A drive shaft leaves the dry motor box of a pool robot here, 3 m under water. One part has to hold its bearing and seals. Datum: the shaft's axis, at the outer face of the box wall, with distances outward.
- A coupling 20 mm in diameter turns between 5 and 35 mm.
- A 608 bearing (22 mm outside, 7 mm wide) sits at 35.5 mm and carries about 40 N from the belts, plus their tension.
- From 42.5 to 61 mm the shaft is ground to 10 mm for two lip seals, 22 mm outside and 7 mm wide.
- On the box face lie a 42 × 2 O-ring in its groove, and four lugs 3 mm high on a radius of 20.27 mm.
- Four bosses for 3.5 mm screws end at 9 mm, at 25.5 mm sideways and 14.8 mm up and down.
- The hull's wall, at 40 to 43 mm, has a 28.5 mm hole for it.
- 20,000 a year.

Bearing and seals must share one axis, and that axis must be the motor's. So both seats are in one piece, and its skirt slips over the lugs with 0.03 mm of radial play.

Moulded seats would be neither round nor true enough for lip seals. I mould the cap in glass-filled PP with the seats left small, then bore them: 21.94 mm for a press fit on the bearing, 22 mm for the seals.

The bearing goes in from the box side and the seals from outside, against a shoulder with an 18 mm hole between them. The inner bore is wider, about 23 mm, and clears the coupling.

The skirt's end, 4 mm wide, covers the O-ring. Ears carry the screws outside it, so no screw hole needs sealing. The snout has 3 mm of wall round the seals and is 28 mm at its tip, which passes the hull's hole.

CAD program (build123d, mm):

```python
"""Drive cap. z runs outward along the shaft's axis; the outer face of the box wall is at z = 92."""

import math
from functools import cache
from build123d import *

DRAFT = 0.6  # degrees, on the skirt and the outside of the snout
SLOPE = math.tan(math.radians(DRAFT))
WALL = 3
SMALL_SCREW, BODY_SCREW, PLATE_SCREW = 2.9, 3.5, 4.2  # thread-forming, A4 stainless
CLEAR = {SMALL_SCREW: 3.3, BODY_SCREW: 4, PLATE_SCREW: 4.7, 4: 4.5}
BOX_Y = (-92, 43)
CAP_WALL = 4
CAP_R = (20.3, 24.3)
CAP_LEG = 9
CAP_SCREWS = [(sx * 25.5, sy * 14.8) for sx in (1, -1) for sy in (1, -1)]
BEARING, BEARING_SEAT, BEARING_AT = (8, 22, 7), 21.94, 127.5  # 608; its seat is bored
SEAL_SEAT = 22
DRIVE_SEALS = (136.5, 144.5)
DRIVE_FACE = -BOX_Y[0] - CAP_WALL
SNOUT_END = 152


def cone(d0, d1, z0, z1):
    """Round about z: d0 across at z0, d1 at z1."""
    if z1 < z0:
        return cone(d1, d0, z1, z0)
    base = Plane.XY.offset(z0)
    return Solid.make_cylinder(d0 / 2, z1 - z0, base) if d0 == d1 else Solid.make_cone(d0 / 2, d1 / 2, z1 - z0, base)


def rod(d, z0, z1):
    return cone(d, d, z0, z1)


def peg(d, root, tip):
    """A boss or a cored hole, d across at its root and drafted toward its tip."""
    return cone(d, d - 2 * SLOPE * abs(tip - root), root, tip)


def stem(d, root, tip):
    """The same, d across at its tip."""
    return cone(d + 2 * SLOPE * abs(tip - root), d, root, tip)


def snout():
    """The outside of the drive cap, which the chassis wall centres."""
    return stem(SEAL_SEAT + 2 * WALL, DRIVE_FACE + CAP_WALL + CAP_LEG, SNOUT_END)


def cap_skirt(face):
    return peg(2 * CAP_R[1], face + CAP_LEG, face) - peg(2 * CAP_R[0], face, face + CAP_LEG)


@cache
def make_drive_cap():
    face, seat = DRIVE_FACE + CAP_WALL, SEAL_SEAT
    plate, shoulder = face + CAP_LEG, BEARING_AT + BEARING[2]
    with BuildPart() as cap:
        with BuildSketch(Plane.XY.offset(plate)):
            Circle(CAP_R[1])
            with Locations(*[(0, y) for x, y in CAP_SCREWS if x > 0]):
                SlotCenterToCenter(2 * CAP_SCREWS[0][0], 9)
            with Locations(*CAP_SCREWS):
                Circle(CLEAR[BODY_SCREW] / 2, mode=Mode.SUBTRACT)
        extrude(amount=WALL)
        add([cap_skirt(face), snout()])
        add([cone(seat + 1.2, seat + 0.6, plate, BEARING_AT - 0.8), cone(seat + 0.6, BEARING_SEAT, BEARING_AT - 0.8, BEARING_AT), rod(BEARING_SEAT, BEARING_AT, shoulder),
             rod(18, shoulder, DRIVE_SEALS[0]), rod(seat, DRIVE_SEALS[0], SNOUT_END), cone(seat, seat + 0.6, SNOUT_END - 0.5, SNOUT_END)], mode=Mode.SUBTRACT)  # 608 bearing, two lip seals
    return cap.part


result = make_drive_cap()
```
